- Moving carrier of a sprung drive unit. It slides on four upright rods and holds the drive's swivel bearing.
- Datum: swivel axis, plate's underside; x across, y rearward.
- Guide bushes at x ±160, y ±108: 35 mm body passing through, 56 mm flange below, four M5 screws from below on a 46 mm circle. The bushes must settle to the rods before tightening.
- Swivel housing: 66 mm spigot from below, M6 threads on an 80 mm circle.
- Stop peg below at x 0, y 78, held by an M12 screw from above.
- Two lift posts above, M6 screws, at x 51, y ±34. Angle sensor: M3 screws at x −50, y ±18.
- Springs press down round each bush with up to 135 N. A 430 N pull acts 162 mm below.
- The lift motor raises this mass. Walls at x ±197.
- 200 a year.

The load runs from the middle to four corners, so I cut an X from 8 mm S235 plate and leave out what lies between the arms: the lift has to raise it. The laser makes outline and large holes; small ones are drilled and tapped.

An arm is about 56 mm wide at its root. A spring's 135 N, 154 mm from the nearest housing screw, gives 20.8 N m. The pull adds 430 × 0.162/4 = 17.4 N m at each bush. Both together make 64 MPa at the root.

The bush holes are 36 mm for 35 mm bodies. Each bush can find its rod before its M5 screws are tightened, so hole spacing within about 0.25 mm is enough. Only the swivel's spigot has a closer hole, 66.2 mm.

A short nose at y 78 takes the stop peg. Posts and sensor screw into threads in the plate. It is zinc plated.

The model, in build123d:

```python
"""Floating plate. Carries the swivel. The guide bushes have play in it, and are tightened once they run on their rods."""

from math import cos, radians, sin
from build123d import *

CLEAR = {3: 3.4, 4: 4.5, 5: 5.5, 6: 6.6, 8: 9, 10: 11, 12: 13.5}
ROLLER_SPAN = (1.5, 12.5)
HOUSING_D = 66
HOUSING_PCD = 80
STOP_ROD_Y = 78
MODULE = 1
GEAR_TEETH = 60
PINION_TEETH = 40
ANGLE_SCREWS = 36
PINION_X = -MODULE * (GEAR_TEETH + PINION_TEETH) / 2
CARRIER_T = 8
RODS = (320, 216)
BUSH_D = 35
BUSH_FLANGE = (56, 6)
BUSH_PCD = 46
BUSH_FLOAT = 1
UNIT_X = (RODS[0] + BUSH_FLANGE[0]) / 2
LIFT_X = 76
LIFT_BRACKET = 6
LIFT_SHAFT = (15, 24)
POST_Y = 34
POST_X = LIFT_X + LIFT_BRACKET - LIFT_SHAFT[1] - sum(ROLLER_SPAN) / 2
SIGNS = (1, -1)


def outline(*corners):
    """A flat shape through corners (u, v), or (u, v, radius) where they are rounded."""
    face = Face(Wire.make_polygon([c[:2] for c in corners]))
    for u, v, radius in (c for c in corners if len(c) == 3):
        face = face.fillet_2d(radius, [face.vertices().sort_by_distance((u, v, 0))[0]])
    return face if face.normal_at().Z > 0 else -face


def symmetric(*corners):
    """Corners on the side of +u, followed by their mirror images."""
    return [*corners, *[(-c[0], *c[1:]) for c in corners[::-1] if c[0]]]


def grid(x, y):
    """The corners of a rectangle x by y about the origin."""
    return [(i * x / 2, j * y / 2) for i in SIGNS for j in SIGNS]


def ring(pcd, start=45):
    """Four places on a pitch circle."""
    return [(pcd / 2 * cos(radians(start + 90 * k)), pcd / 2 * sin(radians(start + 90 * k))) for k in range(4)]


x, y, radius = UNIT_X, (RODS[1] + BUSH_FLANGE[0]) / 2, BUSH_FLANGE[0] / 2 - 2
arm = [(x - 45, y, 20), (x, y, radius), (x, y - 48, 20), (85, 28, 20)]
with BuildPart() as plate:
    extrude(outline(*symmetric((35, -62, 20), *[(u, -v, r) for u, v, r in arm], *arm[::-1], (55, 78, 15), (18, STOP_ROD_Y + 20, 15))), amount=CARRIER_T)
    Hole((HOUSING_D + 0.2) / 2)
    with Locations(grid(*RODS)):
        Hole((BUSH_D + BUSH_FLOAT) / 2)
        with Locations(ring(BUSH_PCD)):
            Hole(5 / 2)
    with Locations(ring(HOUSING_PCD)):
        Hole(CLEAR[6] / 2)
    with Locations((0, STOP_ROD_Y)):
        Hole(CLEAR[12] / 2)
    with Locations([(POST_X, s * POST_Y) for s in SIGNS]):
        Hole(6 / 2)
    with Locations([(PINION_X, s * ANGLE_SCREWS / 2) for s in SIGNS]):
        Hole(3 / 2)

result = plate.part
```
